- Upper shell of a toy's key fob. Pressing its dial must work a switch inside.
- Datum: dial centre, +x toward the lanyard, z 0 at the fob's underside.
- Base shell: meets at z 4.6, x -16 to 31 mm, 36 mm wide, with half a collar round the lamp, 5.7 mm across, out to x -17.6. Pins of 1.2 mm rise to z 5.55 on radius 12 mm at ±45°. Screws of 1.4 mm come up to z 7.0 at (17.4, 0) and (-10.1, ±10.8). A lanyard slot, 3.2 x 4.2 mm, lies at x 26.3.
- Board: 27.6 mm across, top face at z 4.35, to be held down. The base bears it from below on radius 12 mm, at ±45° and ±112°.
- Switch: key 2 mm across at the centre, top at z 5.85, travel 0.25 mm, 1.6 N.
- Lamp: 3 mm with a 3.8 mm flange, on the seam, facing -x from x -15.2.
- Children press hard and off centre. Whole fob: 10 mm thick at most.
- Make 300,000 a year.

A separate button would cost a piece and a fit, so the button is cut free from the dial itself: a round tongue, 14.7 mm across, inside a 0.7 mm slot. ABS is springy enough for it, and the shell is moulded.

The tongue hangs on a neck 3.4 mm wide, thinned to 0.8 mm, with its root 10.3 mm from the centre. A 2 mm pip ends 0.2 mm above the switch's key. Closing the switch takes 0.45 mm at the centre. Bent evenly, the 2.95 mm neck then turns by 0.45 / 8.8 = 0.051, which strains its surface by 0.4 x 0.051 / 2.95 = 0.7 %, and somewhat more on the raised tick that runs along it.

Crooked pushes are taken by three small stops, set about 0.2 mm beyond the point where the switch closes. A hard push on the centre is not: the switch's key is then at the end of its travel, with the stops still 0.17 to 0.27 mm off the board, and they help only as the tongue bends over the pip. Before the part is made, the switch must be one whose key bears a child's full push, some 50 N. Four posts hold the board down, and two of them take the base's pins. Three blind bosses give the screws their thread. The top of the rim lies at about z 8.9, inside the limit.

The model, in CadQuery:

```python
"""Fob top."""

from math import cos, radians, sin
import cadquery as cq

DRAFT = 1.0
SCREW_L = 6.0
PILOT_D = 1.1
BOSS_D = 3.0
BOARD_T = 0.8
SWITCH_TRAVEL = 0.25
FOB_OUTLINE = [(30.8, 0), (29.2, 3.2), (24.6, 7.4), (18.8, 11.2), (12, 14.6), (5, 17), (-2, 17.9), (-9.5, 15.9), (-13.4, 13.3), (-15.3, 10.9), (-14.6, 9.1), (-12.6, 6.9), (-11, 0)]
FOB_ROOM = [(29, 0), (27.7, 2.7), (23.4, 6.4), (17.8, 10), (11, 13.4), (4.5, 15.6), (-2, 16.3), (-7.8, 13.6), (-12.1, 8.3), (-14.7, 0)]
FOB_SEAM, DIAL_Z = 4.6, 7.6
FOB_CEILING = 6.6
FOB_TOP_LEVELS = [(FOB_SEAM, 1, 1), (6.1, 0.97, 0.98), (7.4, 0.88, 0.93), (8.3, 0.72, 0.865), (8.9, 0.5, 0.77)]
DIAL_R, DIAL_BLEND, DRUM_R = 13.3, 2.4, 16.0
BUTTON_R, BUTTON_GAP, BUTTON_NECK, BUTTON_ROOT, PIP_D = 7.35, 0.7, 3.4, 10.3, 2.0
NECK_T, PIP_PLAY, OVERTRAVEL, STOP_D, STOPS_AT = 0.8, 0.2, 0.2, 1.2, 5.5
TICKS, TICK_AT, TICK_L, TICK_W, TICK_H = 10, 10.4, 3.0, 0.7, 0.15
LANYARD_X, LANYARD_L, LANYARD_W = 26.3, 3.2, 4.2
EMITTER_X, EMITTER_COLLAR_D, EMITTER_COLLAR_X = -15.2, 5.7, -17.6
LED_D = 3.0
LED_FLANGE_D = 3.8
LED_FLANGE_H = 1.0
LED_LEAD = 0.5
FOB_SCREWS = [(17.4, 0), (-10.1, 10.8), (-10.1, -10.8)]
FOB_SEAT_Z = 1.0
FOB_POSTS_AT = 12.0
FOB_POST_D = 3.2
FOB_PIN_D = 1.2
FOB_BOARD_Z = FOB_SEAM - LED_LEAD / 2 - BOARD_T
FOB_KEY_L = 1.5


def polar(r, angle):
    return r * cos(radians(angle)), r * sin(radians(angle))


def pin(d, z0, z1, at=((0, 0),)):
    """Bosses or cored holes: d across, from z0 to z1."""
    return cq.Workplane("XY", origin=(0, 0, z0)).pushPoints(list(at)).circle(d / 2).extrude(z1 - z0)


def fob_section(half, z, tail=1.0, across=1.0):
    """A closed outline from its half, scaled toward the tail and across; the front shrinks as the width does."""
    side = [(x * (across + (tail - across) * max(x, 0) / half[0][0]), y * across, z) for x, y in half]
    points = [cq.Vector(x, -y, z) for x, y, z in side[:0:-1]] + [cq.Vector(*p) for p in side[:-1]]
    return cq.Wire.assembleEdges([cq.Edge.makeSpline(points, periodic=True)])


def fob_skin(levels):
    return cq.Workplane(obj=cq.Solid.makeLoft([fob_section(FOB_OUTLINE, *level) for level in levels]))


def fob_room(z):
    """The hollow of a shell, from the seam to z, round the boss of the lanyard hole."""
    room = cq.Solid.makeLoft([fob_section(FOB_ROOM, FOB_SEAM), fob_section(FOB_ROOM, z, 0.85, 0.93)], True)
    boss = (
        cq.Workplane("XY", origin=(LANYARD_X - LANYARD_L / 2 - 1.2 + 5, 0, FOB_SEAM))
        .placeSketch(cq.Sketch().rect(10, LANYARD_W + 2.4).vertices().fillet(2.6))
        .extrude(1.2 * (z - FOB_SEAM), taper=-DRAFT)
    )
    return cq.Workplane(obj=room).cut(boss)


def fob_drum(r, z):
    """The dial's drum, which shows between the two ears."""
    return (
        cq.Workplane("XZ")
        .polyline([(0, FOB_SEAM), (DRUM_R, FOB_SEAM), (r, z), (0, z)])
        .close()
        .revolve(120, (0, 0, 0), (0, 1, 0))
        .rotate((0, 0, 0), (0, 0, 1), 120)
        .edges("%CIRCLE and >Z")
        .fillet(0.7)
    )


def along_emitter(d, x0, x1):
    return cq.Workplane("YZ", origin=(x0, 0, FOB_SEAM)).circle(d / 2).extrude(x1 - x0)


def emitter_seat():
    """Half of the collar, and the room for the lamp and its flange."""
    upper = cq.Workplane("XY", origin=(EMITTER_COLLAR_X, 0, FOB_SEAM)).box(10, 10, 10, centered=(True, True, False))
    collar = along_emitter(EMITTER_COLLAR_D, EMITTER_X, EMITTER_COLLAR_X).edges("<X").fillet(0.5).intersect(upper)
    lamp = along_emitter(LED_D + 0.2, EMITTER_X, EMITTER_COLLAR_X - 1).union(
        along_emitter(LED_FLANGE_D + 0.2, EMITTER_X + 2, EMITTER_X - LED_FLANGE_H - 0.05)
    )
    return collar, lamp


def lanyard_hole():
    return (
        cq.Workplane("XY", origin=(LANYARD_X, 0, FOB_SEAM))
        .slot2D(LANYARD_W, LANYARD_L, 90)
        .extrude(6, taper=-DRAFT)
    )


FOB_POSTS = [polar(FOB_POSTS_AT, angle) for angle in (45, -45, 112, -112)]
FOB_PINS = FOB_POSTS[:2]


def button_slot():
    return (
        cq.Sketch()
        .circle(BUTTON_R + BUTTON_GAP)
        .push([(BUTTON_ROOT / 2, 0)])
        .rect(BUTTON_ROOT, BUTTON_NECK + 2 * BUTTON_GAP)
        .rect(BUTTON_ROOT, BUTTON_NECK, mode="s")
        .reset()
        .circle(BUTTON_R, mode="s")
        .clean()
    )


collar, lamp = emitter_seat()

# The rim blends down into the dial.
crest = (DIAL_R + DIAL_BLEND, FOB_TOP_LEVELS[-1][0] + 0.05)
dial = (
    cq.Workplane("XZ")
    .moveTo(DIAL_R, DIAL_Z)
    .spline([crest], tangents=[(1, 1.6), (1, 0.08)], includeCurrent=True)
    .lineTo(crest[0], DIAL_Z + 2)
    .lineTo(0, DIAL_Z + 2)
    .lineTo(0, DIAL_Z)
    .close()
    .revolve(360, (0, 0, 0), (0, 1, 0))
)

part = (
    fob_skin(FOB_TOP_LEVELS)
    .cut(dial)
    .union(fob_drum(DRUM_R - 0.4, DIAL_Z))
    .union(collar)
    .cut(fob_room(FOB_CEILING))
    .cut(lanyard_hole())
    .cut(lamp)
)

ticks = (
    cq.Workplane("XY", origin=(0, 0, DIAL_Z))
    .polarArray(TICK_AT, 0, 360, TICKS)
    .slot2D(TICK_L, TICK_W)
    .extrude(TICK_H)
)
part = part.union(ticks)

part = part.cut(cq.Workplane("XY", origin=(0, 0, FOB_SEAM)).placeSketch(button_slot()).extrude(5))
part = part.cut(
    cq.Workplane("XY", origin=((BUTTON_R + BUTTON_ROOT) / 2, 0, FOB_CEILING))
    .box(BUTTON_ROOT - BUTTON_R, BUTTON_NECK + BUTTON_GAP, 2 * (DIAL_Z - NECK_T - FOB_CEILING))
)
part = part.union(pin(PIP_D, FOB_CEILING, FOB_BOARD_Z + BOARD_T + FOB_KEY_L + PIP_PLAY))
# Three stops, set a little beyond the point where the switch closes, catch a crooked push and spare the neck.
for x, y in (polar(STOPS_AT, angle) for angle in (60, 180, 300)):
    part = part.union(pin(STOP_D, FOB_CEILING, FOB_BOARD_Z + BOARD_T + (PIP_PLAY + SWITCH_TRAVEL + OVERTRAVEL) * (1 - x / BUTTON_ROOT), [(x, y)]))

part = (
    part
    .union(pin(FOB_POST_D - 0.8, FOB_CEILING, FOB_BOARD_Z + BOARD_T, FOB_POSTS[2:]))
    .union(pin(FOB_POST_D, FOB_CEILING, FOB_BOARD_Z + BOARD_T, FOB_PINS))
    .union(pin(BOSS_D + 0.1, FOB_CEILING, FOB_SEAM, FOB_SCREWS))
    .cut(pin(FOB_PIN_D + 0.1, FOB_BOARD_Z, FOB_CEILING, FOB_PINS))
    .cut(pin(PILOT_D, FOB_SEAM - 1, FOB_SEAT_Z + SCREW_L + 0.55, FOB_SCREWS))
)

result = part
```
